This is the fastest wheel in an actuator's gear train, and it should run quietly. A steel motor pinion drives it: 12 teeth, module 0.5, 20°, profile shift +0.4, at 12.25 mm centres. The ratio is 3.08.

The wheel passes its torque to a steel pinion on the same axis, with 11 teeth, module 0.6, shift +0.4 and a tip circle of 8.3 mm. Both turn about a fixed 3 mm spindle. Measured from the shim in front of the wheel, the steel pinion starts at 1.3 mm and runs on past the wheel. The motor pinion's teeth end at 7.5 mm, and another gear passes behind at 8.3 mm.

Torque is 0.34 N m, either way. Idle speed is 1,460 rpm, in grease, from −20 to 60 °C. Make 50,000 a year.

Plastic against steel keeps the fast mesh quiet, and moulding gives teeth inside and out with no cutting. The ratio asks for 37 teeth, with a shift of −0.4 to suit the centre distance. Tooth force is 0.34 N m / 9.25 mm = 37 N. Over a 7.2 mm face that is about 30 MPa, which PA6-GF30 carries.

The bore copies the steel pinion's own teeth, 1% larger, and sits on 6.2 mm of them as on a spline. The pinion thus needs no separate seat or key. A 1 mm floor stops the wheel on the pinion's end, and a 3.3 mm hole in it clears the spindle.

A ring-shaped recess in each face leaves a 2.2 mm web between a hub of about 1.2 mm and a rim of 1.5 mm. Without the recesses the section would be thick, and would sink and pull the teeth out of round.

CAD program (CadQuery, mm):

```python
"""First wheel. Its blind bore is toothed, and sits on the end of the first pinion as on a spline.

z runs forward, toward the shim in front of the wheel; the shim's near face is at z = 1.
"""

import math
import cadquery as cq

BLEND = 0.5
STAGE_1 = (0.5, 12, 37)
STAGE_2 = (0.6, 11, 42)
SHIFT, BACKLASH, PRESSURE_ANGLE = 0.4, 0.05, 20  # pinions are shifted out, wheels in; each tooth is thinned by BACKLASH
FIRST_D = 3
FIRST_PINION_FRONT, FIRST_FRONT = -0.3, 0.7
WHEEL_BACK = -6.5
WHEEL_HUB_D, WHEEL_RIM_D, WHEEL_WEB = 10.8, 13.8, 2.2


def polar(radius, degrees):
    return radius * math.cos(math.radians(degrees)), radius * math.sin(math.radians(degrees))


def gear_outline(module, teeth, shift, z):
    """Involute spur teeth with round roots, the first tooth on +x."""
    angle = math.radians(PRESSURE_ANGLE)
    pitch = module * teeth / 2
    base, tip, root = pitch * math.cos(angle), pitch + module * (1 + shift), pitch - module * (1.25 - shift)
    start = max(base, root + 0.25 * module)

    def involute(r):
        roll = math.acos(min(base / r, 1))
        return math.tan(roll) - roll

    at_base = (module * (math.pi / 2 + 2 * shift * math.tan(angle)) - BACKLASH) / (2 * pitch) + involute(pitch)
    flank = [(r, math.degrees(at_base - involute(r))) for r in (start + (tip - start) * k for k in (0, 0.15, 0.4, 0.7, 1))]
    step = 360 / teeth
    outline = cq.Workplane("XY", origin=(0, 0, z))
    for a in (k * step for k in range(teeth)):
        outline = (
            outline.spline([polar(r, a - half) for r, half in flank])
            .threePointArc(polar(tip, a), polar(tip, a + flank[-1][1]))
            .spline([polar(r, a + half) for r, half in flank[::-1]])
            .threePointArc(polar(root, a + step / 2), polar(start, a + step - flank[0][1]))
        )
    return outline.wire()


def pinion_outline(stage, z):
    return gear_outline(stage[0], stage[1], SHIFT, z)


def wheel_outline(stage, z):
    return gear_outline(stage[0], stage[2], -SHIFT, z)


wheel = (
    wheel_outline(STAGE_1, WHEEL_BACK)
    .extrude(FIRST_FRONT - WHEEL_BACK)
    .cut(pinion_outline((STAGE_2[0] * 1.01, *STAGE_2[1:]), WHEEL_BACK).extrude(FIRST_PINION_FRONT - WHEEL_BACK))
    .cut(cq.Workplane("XY").circle(FIRST_D / 2 + 0.15).extrude(5, both=True))
)

middle, hub, rim = (WHEEL_BACK + FIRST_FRONT) / 2, WHEEL_HUB_D / 2, WHEEL_RIM_D / 2
for face, web, bottom in (
    (WHEEL_BACK, middle - WHEEL_WEB / 2, ">Y"),
    (FIRST_FRONT, middle + WHEEL_WEB / 2, "<Y"),
):
    half = (
        cq.Sketch()
        .polygon([(hub, face), (rim, face), (rim - 0.15, web), (hub + 0.15, web), (hub, face)])
        .vertices(bottom)
        .fillet(BLEND)
        .reset()
    )
    wheel = wheel.cut(cq.Workplane("XZ").placeSketch(half).revolve(360, (0, 0, 0), (0, 1, 0)))

result = wheel
```
